Design the housing that turns a scanner head ±170° about a fixed post; 200 a year. Datum: pan axis, underside z = 0, y forward.

- Post flange, 58 across, 0.8 below you. Its 3 mm stop pin reaches z 2.2 at radius 22, y negative. An O-ring 51 × 2 seals the gap.
- Bearing 20 × 37 × 9 at z 0 to 9.
- Worm wheel, 42 across, z 15 to 25.
- Worm along y at x −26, z 20, 14 across. Bearings 16 × 5 with inner faces at y ±16. Thrust 300 N. A rubber cap 16 × 4 closes the bore's end at y −29.
- Lid at z 30, 58 square, spigot 44 × 4; M3 at (22, ±22), (−10, ±24).
- Two stands on z 8, x ±44 to ±58; M4 at (±54, ±21), 3 mm dowels at (±47.5, ±21).
- Belt case on face y 30; M3 at x −28, z 4 and x 12, z 21.

Greased inside, dusty outside.

Worm and wheel need their axes square and 26 mm apart, so both bores belong in one piece. I mill it from 6061 from four sides, bore the bearing's seat, ream the worm's and anodise.

A flange 116 × 59 and 8 thick carries the stands; a block 66 wide rises from it to z 30 round the gears. The bearing seat is 36.98, for a press fit. Above its shoulder a 44 mm room takes the wheel and then the lid's spigot.

The worm's bore, 15.99, runs right through, so worm and bearings go in from the ends. Grooves of 16.8 for retaining rings back up the bearings against the 300 N. The block reaches x −37, which leaves 3 mm of wall.

Underneath, an arc groove 4 wide and 3 deep stops the pin just past ±170°. Round it runs the seal's groove, 0.9 deep: with the gap it leaves 1.7 for a 2 mm cord.

CAD program (CadQuery, mm):

```python
"""Pan housing."""

import math
import cadquery as cq

PITCH = {2.5: 0.45, 3: 0.5, 4: 0.7, 5: 0.8, 6: 1, 8: 1, 10: 1, 12: 1}  # fine from M8 up
CLEAR = {2.5: 2.9, 3: 3.4, 4: 4.5, 5: 5.5, 6: 6.6}
LEAD_IN = 0.5
SEAT_FIT = 0.02
SLIP, DOWEL_D = 0.02, 3  # play of a located part that goes on by hand; the dowels of the head
HEAD_BEARING = (20, 37, 9)
HOUSING_HALF, HOUSING_Y, HOUSING_FRONT, HOUSING_BASE, HOUSING_H, HOUSING_LEFT, GEAR_ROOM_D = 58, 29, 30, 8, 30, -37, 44
MODULE = 1
WHEEL_TEETH = 40
WORM_D = 12
MESH_Z = 20
WORM_BEARING = (8, 16, 5)
WORM_BEARING_Y = 16
CASE_SCREWS = [(-28, 4), (12, 21)]
LID_SCREWS = [(22, 22), (22, -22), (-10, 24), (-10, -24)]
PAN_RANGE = 170
PAN_SEAL = (51, 2)
SEAL_GROOVE = (2.5, 0.9)
PAN_STOP_R = 22
PAN_STOP_ANGLE = -90
STOP_GROOVE = (4, 3, PAN_RANGE + 1)
WORM_X = -(MODULE * WHEEL_TEETH + WORM_D) / 2
HEAD_SEAT_D = HEAD_BEARING[1] - SEAT_FIT
WORM_SEAT_D = WORM_BEARING[1] - SEAT_FIT / 2
STAND_X = 44
STAND_SCREW_Y = 21
STAND_SCREW_OUT = 10
STAND_DOWEL_OUT = 3.5


def polar(r, angle):
    return r * math.cos(math.radians(angle)), r * math.sin(math.radians(angle))


def tap(part, face, m, depth, points):
    """A blind thread, drilled three pitches deeper."""
    return (
        part.copyWorkplane(face)
        .pushPoints(points).hole(m, depth)
        .pushPoints(points).hole(m - PITCH[m], depth + 3 * PITCH[m])
    )


WORM_CLIP_Y = WORM_BEARING_Y + WORM_BEARING[2]
WORM_CLIP = (16.8, 1.1)  # groove for DIN 472 16 x 1
SHOULDER_D = 32  # clears the inner ring of a head bearing
PAN_SEAL_R = sum(PAN_SEAL) / 2


def make_stop_track():
    width, depth, reach = STOP_GROOVE
    start, end = PAN_STOP_ANGLE - reach, PAN_STOP_ANGLE + reach
    inner, outer = PAN_STOP_R - width / 2, PAN_STOP_R + width / 2

    def tip(angle, way):
        x, y = polar(PAN_STOP_R, angle)
        dx, dy = polar(width / 2, angle + way * 90)
        return x + dx, y + dy

    return (
        cq.Workplane("XY")
        .moveTo(*polar(outer, start))
        .threePointArc(polar(outer, PAN_STOP_ANGLE), polar(outer, end))
        .threePointArc(tip(end, 1), polar(inner, end))
        .threePointArc(polar(inner, PAN_STOP_ANGLE), polar(inner, start))
        .threePointArc(tip(start, -1), polar(outer, start))
        .close()
        .extrude(depth)
    )


def make_gear_bore():
    seat_r, room_r = HEAD_SEAT_D / 2, GEAR_ROOM_D / 2
    shoulder_top = HEAD_BEARING[2] + 3
    return (
        cq.Workplane("XZ")
        .polyline([
            (0, 0),
            (seat_r + LEAD_IN, 0),
            (seat_r, LEAD_IN),
            (seat_r, HEAD_BEARING[2]),
            (SHOULDER_D / 2, HEAD_BEARING[2]),
            (SHOULDER_D / 2, shoulder_top),
            (room_r, shoulder_top),
            (room_r, HOUSING_H - LEAD_IN),
            (room_r + LEAD_IN, HOUSING_H),
            (0, HOUSING_H),
        ])
        .close()
        .revolve(360, (0, 0), (0, 1))
    )


def make_worm_bore():
    r, clip_r = WORM_SEAT_D / 2, WORM_CLIP[0] / 2
    clip_end = WORM_CLIP_Y + WORM_CLIP[1]
    return (
        cq.Workplane("XY", origin=(WORM_X, 0, MESH_Z))
        .polyline([
            (0, -HOUSING_Y),
            (r + LEAD_IN, -HOUSING_Y),
            (r, -HOUSING_Y + LEAD_IN),
            (r, -clip_end),
            (clip_r, -clip_end),
            (clip_r, -WORM_CLIP_Y),
            (r, -WORM_CLIP_Y),
            (r, WORM_CLIP_Y),
            (clip_r, WORM_CLIP_Y),
            (clip_r, clip_end),
            (r, clip_end),
            (r, HOUSING_FRONT - LEAD_IN),
            (r + LEAD_IN, HOUSING_FRONT),
            (0, HOUSING_FRONT),
        ])
        .close()
        .revolve(360, (0, 0), (0, 1))
    )


def make_pan_housing():
    length, middle_y = HOUSING_FRONT + HOUSING_Y, (HOUSING_FRONT - HOUSING_Y) / 2
    base = (
        cq.Workplane("XY")
        .center(0, middle_y)
        .rect(2 * HOUSING_HALF, length)
        .extrude(HOUSING_BASE)
        .edges("|Z").fillet(3)
    )
    case = (
        cq.Workplane("XY")
        .center((HOUSING_LEFT + HOUSING_Y) / 2, middle_y)
        .rect(HOUSING_Y - HOUSING_LEFT, length)
        .extrude(HOUSING_H)
        .edges("|Z and >X").fillet(5)
    )
    part = base.union(case).cut(make_gear_bore()).cut(make_worm_bore())

    front = cq.Workplane("ZX", origin=(0, HOUSING_FRONT, 0))
    top = cq.Workplane("XY", origin=(0, 0, HOUSING_H))
    part = tap(part, front, 3, 7.5, [(z, x) for x, z in CASE_SCREWS])
    part = tap(part, top, 3, 8, LID_SCREWS)

    part = (
        part.copyWorkplane(cq.Workplane("XY", origin=(0, 0, HOUSING_BASE)))
        .rarray(2 * (STAND_X + STAND_SCREW_OUT), 2 * STAND_SCREW_Y, 2, 2)
        .hole(CLEAR[4])
        .rarray(2 * (STAND_X + STAND_DOWEL_OUT), 2 * STAND_SCREW_Y, 2, 2)
        .hole(DOWEL_D + SLIP)
    )

    seal_groove = (
        cq.Workplane("XY")
        .circle(PAN_SEAL_R + SEAL_GROOVE[0] / 2)
        .circle(PAN_SEAL_R - SEAL_GROOVE[0] / 2)
        .extrude(SEAL_GROOVE[1])
    )
    return part.cut(make_stop_track()).cut(seal_groove)


result = make_pan_housing()
```
